- **Job:** front panel of a warehouse robot; it closes the nose and carries what people press, read and bump into.
- **Datum:** x from the centre line, z from the ground.
- **Below:** it stands on a floor plate at z 28, whose edge runs straight across to x ±70, then slants back by 30 degrees to x ±335, with 60 radii between.
- **Above:** a hood lies at z 192 within x ±205; outside that, a deck at z 165.
- **Fitted from outside:** a display 112 x 72 at x -250, z 112, with M3 screws 124 x 60 apart; a camera 76 x 20 at x 0, z 115, with M3 screws 90 apart.
- **Five 22 mm units** (x, z): -168, 135; -168, 98; -25, 84; 200, 115; 112, 90.
- **Safety edge:** M4 screws from behind at x 0 and ±220, z 39; its lead enters at x -32, z 43.
- **Number:** 300 a year.

One strip can follow the whole nose, so I cut it flat with all its openings and roll it at both sides of the middle to a 60 outside radius. Two joints in the most visible face are saved, and no die is needed. S235 welds to the floor plate.

The sheet is 3 thick because the display and camera are screwed straight into it: an M3 thread of 0.5 pitch gets six turns. These threads are cut after welding.

The middle rises to z 192 to meet the hood, and the wings are cut down to 165 beyond x ±205 so that the deck lies over them. The display's and camera's windows are 1 larger than their bodies, with corners of R3. The round units get 22.3 holes. The safety edge has 4.5 clearance holes, since its threads are in its own rail, and a 6 hole for its lead.

The part in build123d (millimetres):

```python
"""Nose fascia."""

import math
from build123d import *

SIDES = (-1, 1)
UP = (0, 0, 1)
RIGHT = (1, 0, 0)
LEFT = (-1, 0, 0)
FORE = (0, 1, 0)
CLEARANCE = {3: 3.4, 4: 4.5, 5: 5.5, 6: 6.6, 8: 9}
SINK = 2.24  # a countersunk head, in diameters
END = 598
DECK, DECK_T = 170, 5
FLOOR, FLOOR_T = 20, 8
WALL_TOP, FLOOR_TOP = DECK - DECK_T, FLOOR + FLOOR_T
NOSE, NOSE_FLAT, NOSE_ROOT, NOSE_R, FASCIA_T = 751, 70, 335, 60, 3
NOSE_ANGLE = math.atan2(NOSE - END, NOSE_ROOT - NOSE_FLAT)
HOOD_HALF = 205
HOOD_TOP = 194
NOSE_SKIN = [(NOSE_ROOT, END), (NOSE_FLAT, NOSE, NOSE_R), (-NOSE_FLAT, NOSE, NOSE_R), (-NOSE_ROOT, END)]
COVER_T = 2
BUMPER_Z = 39
PANEL_HOLE = 22.3
LEAD_HOLE = 6
NOSE_BUTTONS, POWER_BUTTON, SPEAKER, ANTENNA = ((-168, 135), (-168, 98)), (-25, 84), (200, 115), (112, 90)
DISPLAY, DISPLAY_SIZE, DISPLAY_HOLES = (-250, 112), (112, 72), (124, 60)  # five inches
CAMERA_Z, CAMERA_SIZE, CAMERA_HOLES = 115, (76, 20), 90


def at(x=0, y=0, z=0, axis=UP, across=None):
    """A place whose own z points along axis."""
    return Location(Plane((x, y, z), x_dir=across or (FORE if abs(Vector(axis).X) > 0.99 else RIGHT if abs(Vector(axis).X) < 0.01 else UP), z_dir=axis))


def square(width, height=None):
    return [Pos(x * width / 2, y * (height or width) / 2) for x in SIDES for y in SIDES]


def pair(width):
    return [Pos(x * width / 2, 0) for x in SIDES]


def path(corners, close=False):
    """Lines and arcs through corners, each (x, y) or (x, y, radius)."""
    points, runs = [Vector(c[0], c[1]) for c in corners], []
    for i, (corner, p) in enumerate(zip(corners, points)):
        if len(corner) > 2 and corner[2]:
            a, b = (points[i - 1] - p).normalized(), (points[(i + 1) % len(points)] - p).normalized()
            half, r = math.radians(a.get_angle(b)) / 2, corner[2]
            runs.append((p + a * (r / math.tan(half)), p + (a + b).normalized() * (r / math.sin(half) - r), p + b * (r / math.tan(half))))
        else:
            runs.append((p,))
    edges = []
    for i, run in enumerate(runs):
        if len(run) == 3:
            edges.append(Edge.make_three_point_arc(*run))
        following = runs[(i + 1) % len(runs)][0]
        if (close or i + 1 < len(runs)) and (following - run[-1]).length > 1e-6:
            edges.append(Edge.make_line(run[-1], following))
    return Wire(edges)


def outline(corners):
    return Face(path(corners, close=True))


def shifted(corners, by):
    """The same run of corners, moved to its left."""
    points, out = [Vector(c[0], c[1]) for c in corners], []
    ways = [(b - a).normalized() for a, b in zip(points, points[1:])]
    for corner, p, a, b in zip(corners, points, ways[:1] + ways, ways + ways[-1:]):
        q = p + Vector(-(a + b).Y, (a + b).X) * (by / (1 + a.dot(b)))
        out.append((q.X, q.Y, corner[2] - by * math.copysign(1, a.cross(b).Z) if len(corner) > 2 else 0))
    return out


def band(corners, thickness):
    """The section of a bent sheet that lies to the left of corners."""
    return outline([*corners, *shifted(corners, thickness)[::-1]])


def half_section(*corners):
    """Corners (radius, z), to be revolved about z."""
    return Plane.XZ * outline(corners)


def holes(places, d, depth, sink=0):
    """Plain holes from each place, against its z; sink is the diameter of a countersink or lead-in."""
    mouth = [(sink / 2, 0), (d / 2, (d - sink) / 2)] if sink else [(d / 2, 0)]
    tool = Solid.revolve(half_section((0, 0), *mouth, (d / 2, -depth), (0, -depth)), 360, Axis.Z)
    add([place * tool for place in places], mode=Mode.SUBTRACT)


def screw_holes(places, d, depth, sunk=False):
    holes(places, CLEARANCE[d], depth, SINK * d if sunk else 0)


def on_fascia(x, z):
    """A place on the nose's flat middle, or on one of its slanting faces."""
    if abs(x) < NOSE_FLAT:
        return at(x, NOSE, z, FORE, LEFT)
    normal = (math.copysign(math.sin(NOSE_ANGLE), x), math.cos(NOSE_ANGLE), 0)
    return at(x, NOSE - (abs(x) - NOSE_FLAT) * math.tan(NOSE_ANGLE), z, normal, (-normal[1], normal[0], 0))


def each(places, pattern):
    return [p * q for p in places for q in pattern]


NOSE_EDGE_HOLES = [at(0, NOSE, BUMPER_Z, FORE), *(on_fascia(x, BUMPER_Z) for x in (-220, 220))]
NOSE_LEAD = at(-32, NOSE, BUMPER_Z + 4, FORE)
NOSE_UNITS = [on_fascia(*spot) for spot in (*NOSE_BUTTONS, POWER_BUTTON, SPEAKER, ANTENNA)]
CAMERA_PLACE = on_fascia(0, CAMERA_Z)

with BuildPart() as fascia:
    with BuildSketch(Plane.XY.offset(FLOOR_TOP)):
        add(band(NOSE_SKIN, FASCIA_T))
    extrude(amount=HOOD_TOP - COVER_T - FLOOR_TOP)
    for s in SIDES:  # the wings end under the deck
        with Locations(on_fascia(s * HOOD_HALF, WALL_TOP)):
            Box(200, 50, 10, align=(Align.MAX if s > 0 else Align.MIN, Align.MIN, Align.CENTER), mode=Mode.SUBTRACT)
    for place, size in ((on_fascia(*DISPLAY), DISPLAY_SIZE), (CAMERA_PLACE, CAMERA_SIZE)):
        with BuildSketch(Plane(place)):
            RectangleRounded(size[0] + 1, size[1] + 1, 3)
        extrude(amount=-FASCIA_T, mode=Mode.SUBTRACT)
    holes(NOSE_UNITS, PANEL_HOLE, FASCIA_T)
    holes(each([on_fascia(*DISPLAY)], square(*DISPLAY_HOLES)) + each([CAMERA_PLACE], pair(CAMERA_HOLES)), 3, FASCIA_T)
    screw_holes(NOSE_EDGE_HOLES, 4, FASCIA_T)
    holes([NOSE_LEAD], LEAD_HOLE, FASCIA_T)

result = fascia.part
```
